The front of a vacuum's charging dock shows its state by a lit bar and a lit round icon. Design the piece that brings the light through the housing.

Take the housing's front face and its vertical centre line as datum; heights are from the floor. The wall is 2.5 mm thick. It has a slot with round ends, 22 x 3 mm, centred at height 234, and a round hole of 13 mm at height 209. Lamps sit on a board whose front is 7.2 mm behind the front face. The board's two posts, 4.6 mm thick, stand 17 mm to either side at height 221.

The piece should end flush with the front, look evenly lit and keep dust out. It carries no load. Indoor use; 100,000 a year.

One piece for both openings is quicker to place than two, and it keeps bar and icon in line. I mould it in milky polycarbonate, which spreads the light: through a clear piece the lamps, whose board is only 3.2 mm behind the plate, would show as bright spots.

A plate 26 x 38 mm and 1.5 mm thick lies on the inside of the wall, where it can be glued and closes both openings to dust. It passes between the board's posts with more than 1 mm to spare on each side. From it a bar and a disc stand 2.5 mm forward, flush with the housing. They are 0.1 mm smaller all round than their openings, so they enter easily. Straight sides would drag in the mould, so theirs have 1 degree of draft toward the front, which takes another 0.04 mm off each side there.

The disc would be 4 mm thick through the plate, which invites a sink mark on the visible face. I hollow it from behind with a 9.5 mm recess, which leaves 1.6 mm at the front and about the same round the edge.

CAD program (FreeCAD, mm):

```python
"""Light guide. The housing's front face is at x = 196 and looks toward -x; y counts from its centre line, z from the floor."""

from math import radians, tan
import FreeCAD as App
import Part
from FreeCAD import Vector

THIN = 1.6
DRAFT = 1.0
TOWER_X = (196, 296)
SHELL = 2.5
BAR_Z, BAR, ICON_Z, ICON_D = 234, (22, 3), 209, 13


def stadium(x, at, length, width, inset):
    """A slot outline along y, centred on at (y, z), in the plane at x."""
    y, z = at
    half, radius = (length - width) / 2, width / 2 - inset
    a, b = Vector(x, y - half, z - radius), Vector(x, y + half, z - radius)
    c, d = Vector(x, y + half, z + radius), Vector(x, y - half, z + radius)
    return Part.Wire([
        Part.LineSegment(a, b).toShape(),
        Part.Arc(b, Vector(x, y + half + radius, z), c).toShape(),
        Part.LineSegment(c, d).toShape(),
        Part.Arc(d, Vector(x, y - half - radius, z), a).toShape(),
    ])


def disc(diameter, z, x0, x1, inset=0):
    """A round pad, true at x0 and drawn in by the draft toward x1, which lies in front of it."""
    radius, depth = diameter / 2 - inset, x0 - x1
    return Part.makeCone(radius, radius - depth * tan(radians(DRAFT)), depth, Vector(x0, 0, z), Vector(-1, 0, 0))


inner = TOWER_X[0] + SHELL

plate = Part.makeBox(1.5, 26, BAR_Z + 4 - (ICON_Z - 9), Vector(inner, -13, ICON_Z - 9))
plate = plate.makeFillet(2, [e for e in plate.Edges if e.BoundBox.XLength > 1])

bar = Part.makeLoft([
    stadium(inner, (0, BAR_Z), *BAR, 0.1),
    stadium(TOWER_X[0], (0, BAR_Z), *BAR, 0.1 + SHELL * tan(radians(DRAFT))),
], True, True)
icon = disc(ICON_D, ICON_Z, inner, TOWER_X[0], 0.1)
guide = plate.multiFuse([bar, icon]).removeSplitter()

guide = guide.cut(disc(ICON_D - 3.5, ICON_Z, inner + 1.5, TOWER_X[0] + THIN))

result = guide
Part.show(result)
```
